A motor's rotor core, 63 mm long, is stacked from this sheet. It is pressed on a 22.05 mm shaft seat with a 5 mm key and carries ten magnets round it, each 12 mm wide and 3 mm thick with a flat back 20.25 mm from the axis. The core has two rows of magnets, which must stand 3 degrees apart to smooth the torque against a twelve-tooth stator. The flux in the core is nearly steady, the rotor turns at up to 6,000 rpm and gives 14.3 N m at peak. Magnets and a 0.25 mm wrap must turn inside a 48 mm bore. Cores for 20,000 motors are needed a year.

One die should serve both rows. The magnet seats are therefore turned 1.5 degrees from the keyway: a pack laid the other way up has them at minus 1.5 degrees, and the two packs stand 3 degrees apart on one straight key.

As the flux hardly changes, eddy currents are small and 0.5 mm sheet of M400-50A will do. That makes 126 sheets a core. They are stamped and bonded into packs in the die.

The outline is a decagon with ten flat seats, 12.15 mm wide for 12 mm magnets. Between them stand ribs 0.6 mm high, which place the magnets during gluing and take side force. They stay low so that little flux leaks from magnet to magnet.

The bore finishes at 22 mm, 0.05 mm under the shaft. It is punched small and reamed through the bonded pack, since stacked punched edges would not line up well enough for that fit.

CAD program (CadQuery, mm):

```python
"""Rotor lamination."""

import math

import cadquery as cq

SLIP = 0.04  # keyway over key, on the width
KEY_W = 5
CORE_SEAT_D = 22
KEYWAY_HEIGHT = 2.3  # outward from the bore
POLES = 10
ROW_SKEW = 3
CORE_AF, CORE_RIB_H = 40.5, 0.6
CORE_SHEET_T = 0.5  # its flux is steady, so its sheet may be thicker than the stator's
MAGNET_W = 12
MAGNET_T = 3
MAGNET_PLAY = 0.15
bore = CORE_SEAT_D
keyway_reach = CORE_SEAT_D / 2 + KEYWAY_HEIGHT

lamination = (
    cq.Workplane("XY")
    .polygon(POLES, (CORE_AF + 2 * CORE_RIB_H) / math.cos(math.pi / POLES))
    .extrude(CORE_SHEET_T)
    .rotate((0, 0, 0), (0, 0, 1), 180 / POLES + ROW_SKEW / 2)
    # magnet seats
    .polarArray((CORE_AF + MAGNET_T) / 2, ROW_SKEW / 2, 360, POLES)
    .rect(MAGNET_T, MAGNET_W + MAGNET_PLAY)
    .cutBlind(CORE_SHEET_T)
    # bore and keyway
    .moveTo(0, 0)
    .circle(bore / 2)
    .cutBlind(CORE_SHEET_T)
    .moveTo(keyway_reach / 2, 0)
    .rect(keyway_reach, KEY_W + SLIP)
    .cutBlind(CORE_SHEET_T)
)

result = lamination
```
